Shares out one pole of a drone's battery current among its four arms. It lies flat in the tail housing.

Positions are along its length, from the middle.
- Battery socket: two M4 screws from above, at ±12 mm, into the socket's terminals.
- Supports: plastic posts at ±76 mm, with 3.5 mm screws.
- Arm leads: four ring terminals for M5 screws, at ±91 and ±102 mm. Each terminal bends down beside this part, 8 mm from its screw's centre.
- One small lead to a circuit board, M5, at 40 mm on either side.
- Current: 180 A in hover, 400 A at peak, half to each end.
- The opposite pole runs parallel, 30 mm away between centres.
- No room for nuts underneath. Damp air and vibration.
- 4,000 a year.

With no room for nuts, the M5 screws must find their thread in the bar itself. That sets its thickness at 5 mm, one screw diameter. The ring terminals turn down 8 mm from their screws, so the bar can be at most 16 mm wide; I make it 15 mm.

The weakest section on the main path is at the M5 hole 40 mm from the middle, where (15 - 5) × 5 = 50 mm² remain. Half the current passes there: 90 A gives 1.8 A/mm² in hover, and 200 A gives 4 A/mm² at peak. That is modest for copper.

The bar is 220 mm long. Holes at ±12 and ±76 mm are plain, 4.5 mm; the other six are tapped M5. The pattern is the same from both ends, so the bar cannot be fitted the wrong way round. It is laser-cut from plate, tapped, tumbled to round its edges, and tinned against corrosion in damp air.

The part in CadQuery (millimetres):

```python
"""Busbar."""

import cadquery as cq

BUSBAR = (220, 15, 5)
LUG_Y, TERMINAL_Y, FEED_Y, BUSBAR_POST_Y = (91, 102), 12, 40, 76

CLEAR = {2.5: 2.9, 3: 3.4, 4: 4.5, 5: 5.5, 6: 6.6, 8: 9}
TAP = 5

BUSBAR_HOLES = [(0, s * y) for s in (-1, 1) for y in (TERMINAL_Y, BUSBAR_POST_Y)]
BUSBAR_BORES = [(0, s * y) for s in (-1, 1) for y in (*LUG_Y, FEED_Y)]

length, width, thick = BUSBAR

result = (
    cq.Workplane("XY")
    .box(width, length, thick, centered=(True, True, False))
    .edges("|Z")
    .fillet(3)
    .faces(">Z")
    .workplane(origin=(0, 0, thick))
    .pushPoints(BUSBAR_HOLES)
    .hole(CLEAR[4])
    .faces(">Z")
    .workplane(origin=(0, 0, thick))
    .pushPoints(BUSBAR_BORES)
    .hole(TAP)
)
```
